- Needed: 200 a year, with no special tooling.
- Job: top and right side of a long, narrow electronics case. A separate flat plate closes the left side; it is spot-welded on, its inner face at x -27 and its top at z 153.
- Datum: x = 0 centre line, y = 0 front panel's back, z = 0 front panel's lower edge.
- Ends: front panel at y 0, rear panel at y 378. The rear panel is 56 mm wide with its top at z 156 and 3 mm corner radii; the cover's top and right side continue that outline.
- Chassis: right flange's outer face at x 27, underside at z 19. M3 screws at z 27, y 24, 189 and 354.
- Inside parts reach z 150.
- It must come off upwards without removing a screw, and conduct to the earthed chassis through the screws.
- Indoors, wiped with alcohol; handling loads only.

Handling loads allow thin sheet. I choose 1 mm galvanised steel: it spot-welds readily to the side plate, needs no paint and conducts at the screws.

It is laser-cut and gets two bends. On the left it turns down only as an 18 mm lip. This gives the side plate a 15 mm flat overlap for the welds, and being shorter than the 55 mm top it stays clear of the punch while the 135 mm right side is folded. Inside radii of 2 mm make 3 mm outside, as on the rear panel.

The right side ends at z 21, 2 mm above the chassis's underside. Its three screw slots are open at the bottom and 3.6 mm wide, so the cover lifts off with the screws only loosened, and errors along the case have 0.3 mm of play each way. The length is 377 mm, which leaves 0.5 mm at each end panel.

The model, in OpenSCAD:

```openscad
// Cover.

$fn = 96;

CASE_W = 56;
CASE_L = 378;
CASE_TOP = 156;
COVER_T = 1;
BEND_R = 2;
CORNER_R = 2;
COVER_EDGE = 21;
COVER_GAP = 0.5;
COVER_SLOT = 3.6;
COVER_LIP = 18;  // the U is too deep for the brake, so its left side is spot-welded onto a lip
COVER_SCREW_Z = 27;
COVER_SCREW_PITCH = 165;
COVER_SCREW_Y = [for (k = [-1, 0, 1]) CASE_L / 2 + k * COVER_SCREW_PITCH];

half = CASE_W / 2;
lip = COVER_T - CASE_W / 2;
eps = 0.01;

// Section of the folded sheet, closed below the cover's edges
module section() {
    module outline() translate([lip, 0]) square([half - lip, CASE_TOP]);

    difference() {
        offset(r = BEND_R + COVER_T) offset(delta = -BEND_R - COVER_T) outline();
        offset(r = BEND_R) offset(delta = -BEND_R - COVER_T) outline();
    }
}

// Side view of the cover down to the given edge, with its lower corners rounded
module side(edge) {
    offset(r = CORNER_R) offset(delta = -CORNER_R)
        translate([COVER_GAP, edge])
            square([CASE_L - 2 * COVER_GAP, CASE_TOP + CORNER_R + 1 - edge]);
}

// Open slots: the cover lifts off with its screws loosened
module cover_slots() {
    for (y = COVER_SCREW_Y)
        hull()
            for (z = [2 * COVER_EDGE - COVER_SCREW_Z, COVER_SCREW_Z])
                translate([y, z]) circle(d = COVER_SLOT);
}

module cover() {
    intersection() {
        translate([0, CASE_L, 0])
            rotate([90, 0, 0])
                linear_extrude(CASE_L) section();

        union() {
            // right side
            rotate([90, 0, 90])
                linear_extrude(half + eps)
                    difference() {
                        side(COVER_EDGE);
                        cover_slots();
                    }
            // lip
            translate([lip - eps, 0, 0])
                rotate([90, 0, 90])
                    linear_extrude(-lip + 2 * eps)
                        side(CASE_TOP - COVER_LIP);
        }
    }
}

cover();
```
